In a robot's forearm a small servo motor stands upright on three posts and drives a belt below it. This part joins motor and posts, and lets the belt be tensioned.

Datum: the motor's axis in its middle position, at the height of the post tops.
- Posts, 8 mm across with M4 threads: (-27.9, 18.2), (-27.9, -19.9) and (43.1, -21.9) mm.
- The motor has a 40 mm square flange, a 30 mm pilot 3 mm high, and two 4.5 mm holes on a 46 mm circle at 127° and 307°. Its screws go in from above.
- The belt leaves at 8.4° from x, 15.5 mm below the datum, and pulls with up to about 100 N.
- The motor must shift 3 mm either way along the belt and then stay put.
- 3,000 a year.

A flat plate does the whole job: the motor screws to it, and it slides on the posts. I laser-cut it from 4 mm S235, then drill and tap it in a jig. In steel, 4 mm gives an M4 thread a full diameter of engagement, so the motor needs no nuts underneath where the belt runs.

Three slots, 4.5 mm wide with 6 mm of travel, all point along the belt at 8.4°, so the motor moves straight back as the belt tightens. Three M4 screws at about 3 kN each hold 3 × 3,000 × 0.12 = 1,080 N by friction, ten times the belt's pull.

The hole for the pilot is 30.3 mm. It needn't be a close fit, since the belt sets the motor's position anyway. The outline is the tightest line round the slots, the threads and a rim of about 7 mm at the bore. Zinc plating protects it.

CAD program (CadQuery, mm):

```python
"""Roll plate."""

import math
import cadquery as cq

FOREARM = 275
CLEAR = {3: 3.4, 4: 4.5, 5: 5.5, 6: 6.6, 8: 9}


def ring(count, circle, start=0, centre=(0, 0)):
    """Evenly spaced spots on a pitch circle."""
    return [polar(circle / 2, start + k * 360 / count, centre) for k in range(count)]


def polar(radius, angle, centre=(0, 0)):
    return centre[0] + radius * math.cos(math.radians(angle)), centre[1] + radius * math.sin(math.radians(angle))


FRAME_40 = dict(side=40, flange=5, pilot=30, m=4, screws=ring(2, 46, 135), shaft=8, journal=8, key=0, rotor=19)
QUILL = (FOREARM, 0)
ROLL_BELT = dict(big=80, small=20, teeth=117, width=15, z=26.5, centres=96.2, angle=188.4)
FIRST_BELT = dict(big=60, small=16, teeth=95, width=9, z=11.5, centres=82.8, angle=188.4)
IDLER_AT = polar(ROLL_BELT["centres"], ROLL_BELT["angle"], QUILL)
ROLL_MOTOR_AT = polar(FIRST_BELT["centres"], FIRST_BELT["angle"], IDLER_AT)
ROLL_MOTOR_TURN = -8
PLATE_T = 4
SLOT_TRAVEL = 6
ROLL_POSTS = [(70, -8), (70, -46), (141, -48)]


def closed(arcs):
    """A closed outline from arcs (three points), joined by lines."""
    start, middle, end = arcs[0]
    outline = cq.Workplane("XY").moveTo(*start).threePointArc(middle, end)
    for start, middle, end in arcs[1:]:
        outline = outline.lineTo(*start).threePointArc(middle, end)
    return outline.close()


def hull(*circles):
    """A taut outline round circles (x, y, radius), which are listed anticlockwise."""
    normals = [
        math.degrees(math.atan2(b[1] - a[1], b[0] - a[0]) - math.acos((a[2] - b[2]) / math.dist(a[:2], b[:2])))
        for a, b in zip(circles, circles[1:] + circles[:1])
    ]
    return closed([
        [polar(c[2], normals[k - 1] + f * ((normals[k] - normals[k - 1]) % 360), c[:2]) for f in (0, 0.5, 1)]
        for k, c in enumerate(circles)
    ])


def around(*circles):
    """The taut outline round any circles (x, y, radius)."""
    outmost = [max(circles, key=lambda c: c[0] * x + c[1] * y + c[2]) for x, y in ring(180, 2, 1)]
    return hull(*[c for k, c in enumerate(outmost) if c != outmost[k - 1]])


def moved(spots, centre, turn=0):
    return [polar(math.hypot(x, y), math.degrees(math.atan2(y, x)) + turn, centre) for x, y in spots]


def from_axis(spots, axis):
    return [(x - axis[0], y - axis[1]) for x, y in spots]


posts = from_axis(ROLL_POSTS, ROLL_MOTOR_AT)
belt = FIRST_BELT
bore = FRAME_40["pilot"]
threads = moved(FRAME_40["screws"], (0, 0), ROLL_MOTOR_TURN)
margin = 5

ears = [(*polar(way * SLOT_TRAVEL / 2, belt["angle"], spot), 5.5) for spot in posts for way in (1, -1)]
plate = (
    around(*ears, (0, 0, bore / 2 + 7), *[(*spot, margin) for spot in threads])
    .extrude(PLATE_T)
    .faces(">Z")
    .workplane(origin=(0, 0, PLATE_T))
    .pushPoints(posts)
    .slot2D(SLOT_TRAVEL + CLEAR[4], CLEAR[4], belt["angle"])
    .cutThruAll()
    .pushPoints([(0, 0)])
    .hole(bore + 0.3)
    .pushPoints(threads)
    .hole(4)
)

result = plate
```
